In a wafer transfer machine a column travels along a slot in a horizontal plate. Rails and a ball screw run below, and stray drops from carriers must not reach them. Distances are from the slot's front edge and the plate's underside.
- Slot 736 × 47, in an aluminium plate 12 thick that may be drilled and tapped.
- The column is 12 thick, with its back at 15. A cover on its back reaches to 25 and ends 3 above the underside.
- The screw's top lies 125 below. To keep hands out, no opening towards it may be wider than 20.
- Behind, a beam's face stands at 70; below, a carriage passes at 28.
- Hold at least 0.3 l. Drops carry traces of dilute acid and ammonia; the part is wiped through the slot with alcohol and water.
- 15 to 35 °C, fitted at 20 °C.
- 40 a year.

The column needs a way through, so the slot can't be closed; it can be roofed behind the column. I rout a trough from PP, which stands the acid traces and the wiping, and screw it up against the plate.

Its front edge lies at 18, which is 3 behind the column and leaves an opening of 18. The trough runs from 21 to 50, past the slot's rear edge at 47, and 4 past each end. At 744 × 29 × 17 it holds 0.37 l. With a floor of 3 the part is 20 high and clears the carriage by 8.

Behind the trough a solid bar 19 wide takes four M4 screws and ends 1 before the beam. PP grows about 0.13 mm per metre and kelvin more than aluminium. At the outer screws, 315 from the middle, 15 K make 0.6, so the holes are 5.5 wide and give 0.75. A cap head is only 7 wide and could lose its seat on one side, so a washer 9 wide and 0.8 thick goes under each. Head and washer hang 4.8 below the part, still 3 above the carriage.

The model, in CadQuery:

```python
"""Gutter. y = 0 is its front edge, 18 behind the slot's front edge; z = 0 is the plate's underside."""

import cadquery as cq

FLOATING = {4: 5.5, 5: 7}  # wide holes, in which warm PP grows past its screws
TRACK_L = 736  # the column's slot
GUTTER_L, GUTTER_W, GUTTER_H, GUTTER_RIM, GUTTER_TROUGH = TRACK_L + 14, 51, 20, 3, 29
DRIP_R = 6

trough = (
    cq.Workplane("XY", origin=(0, GUTTER_RIM, GUTTER_RIM - GUTTER_H))
    .box(GUTTER_L - 2 * GUTTER_RIM, GUTTER_TROUGH, GUTTER_H - GUTTER_RIM, centered=(True, False, False))
    .edges("|Z")
    .fillet(DRIP_R)
)

gutter = (
    cq.Workplane("XY", origin=(0, 0, -GUTTER_H))
    .box(GUTTER_L, GUTTER_W, GUTTER_H, centered=(True, False, False))
    .cut(trough)
    .faces(">Z")
    .workplane(origin=(0, 41, 0))
    .rarray(210, 1, 4, 1)
    .hole(FLOATING[4])
)

result = gutter
```
